The hollow drive wheel of a curtain robot turns on a fixed, round cradle that reaches into it. A bearing is needed between them at the wheel's rear end.

- Cradle (fixed, PC-ABS): seat 19.5 mm across and 3.7 mm long, ending at a flat flange, with a slightly thicker, rounded root. At its other end the seat steps down squarely to 19.2 mm; the bush goes on from there, flange first.
- Wheel (PC-ABS): bore 23.8 mm at the mouth, narrowing by 0.8° a side. Its rim, about 26.6 mm across outside, ends 1.0 mm from the cradle's flange.
- Load 12.5 N across the axis, at up to 50 rpm, greased. It must also keep the rim off the flange.
- It is pushed on by hand tool before the cradle goes into the wheel; 100,000 a year.

Load and speed are small: 12.5 N on about 23 × 2.4 mm is 0.23 MPa. A moulded acetal ring with grease is ample, and it runs well against PC-ABS.

The ring stays on the cradle and the wheel turns round it. Its outside is 23.35 mm, which leaves about 0.2 a side in the tapering bore. A flange 0.8 thick and 27.2 across lies between rim and cradle with 0.2 of end play, so the bush is trapped even if its press fit is loose.

The bore is 19.41 mm, slightly tight. Twelve small ribs stand a further 0.055 mm into it and crush as the bush goes on, which takes up some of the moulding scatter. Scatter may still exceed the press, so I will check the first samples. The bore widens at the flange to clear the seat's thicker root.

The widened part is also the lead-in. If the bore and the ribs started behind it with square ends, these would overlap the seat's square edge by 0.045 and 0.1 mm a side, and might catch or be shaved off instead of crushing. So the cone runs on 0.6 mm past the flange: it narrows by 20° a side, from 20.3 mm across at the cradle's flange to 19.3 at the ribs' crests. That leaves 2.1 mm of each rib at full height.

CAD program (build123d, mm):

```python
"""Rear bush. z = 0 is the flange's face toward the wheel's rim, and z points into the wheel; the cradle's flange lies at z = -0.8."""

from build123d import *

DRAFT = 0.7  # degrees
DRUM_D = 27.2
DRUM_BORE = 23.8
BUSH_LONG = 3
BUSH_FLANGE = 0.8
RUN = 0.2
CRUSH_D, CRUSH, CRUSH_RIBS = 1, 0.1, 12  # ribs in the bore that hold the bush on its seat
REAR_PRESS = 0.09  # on the diameter; the flange is also captive between the wheel's rim and the cradle
LEAD_IN = 0.6  # the bore's cone runs on this far past the flange, down to the ribs' crests
CRADLE_D = 19.5
CUT = Mode.SUBTRACT


def across(axis, at):
    return {"x": Plane.YZ.offset(at), "y": Plane.XZ.offset(-at), "z": Plane.XY.offset(at)}[axis]


def draw_out(sketch, axis, start, end, mode=Mode.ADD, draft=DRAFT):
    """Extrudes a sketch from start to end, narrowing by the draft."""
    extrude(sketch, abs(end - start), dir=Vector(*((end - start) * (axis == a) for a in "xyz")).normalized(), taper=draft, mode=mode)


def boss(axis, start, end, d, spots=((0, 0),), mode=Mode.ADD, draft=DRAFT):
    """Round bosses or holes, d across at start."""
    with BuildSketch(across(axis, start)) as circles:
        with Locations(*spots):
            Circle(d / 2)
    draw_out(circles.sketch, axis, start, end, mode, draft)


bore = CRADLE_D - REAR_PRESS
outside = DRUM_BORE - 2 * RUN - 0.05
flange = DRUM_D
rib_r = (CRADLE_D + CRUSH_D) / 2 - CRUSH

with BuildPart() as ring:
    boss("z", 0, BUSH_LONG, outside, draft=0)
    chamfer(ring.edges().sort_by(Axis.Z)[-1], 0.2)
    boss("z", 0, -BUSH_FLANGE, flange, draft=0)
    boss("z", -BUSH_FLANGE, BUSH_LONG, bore, mode=CUT, draft=0)
    boss("z", 0, BUSH_LONG - 0.3, CRUSH_D, [(at.position.X, at.position.Y) for at in PolarLocations(rib_r, CRUSH_RIBS)], draft=0)
    boss("z", -BUSH_FLANGE, LEAD_IN, bore + 0.9, mode=CUT, draft=20)  # clears the seat's root, and leads bore and ribs onto the seat

result = ring.part
```
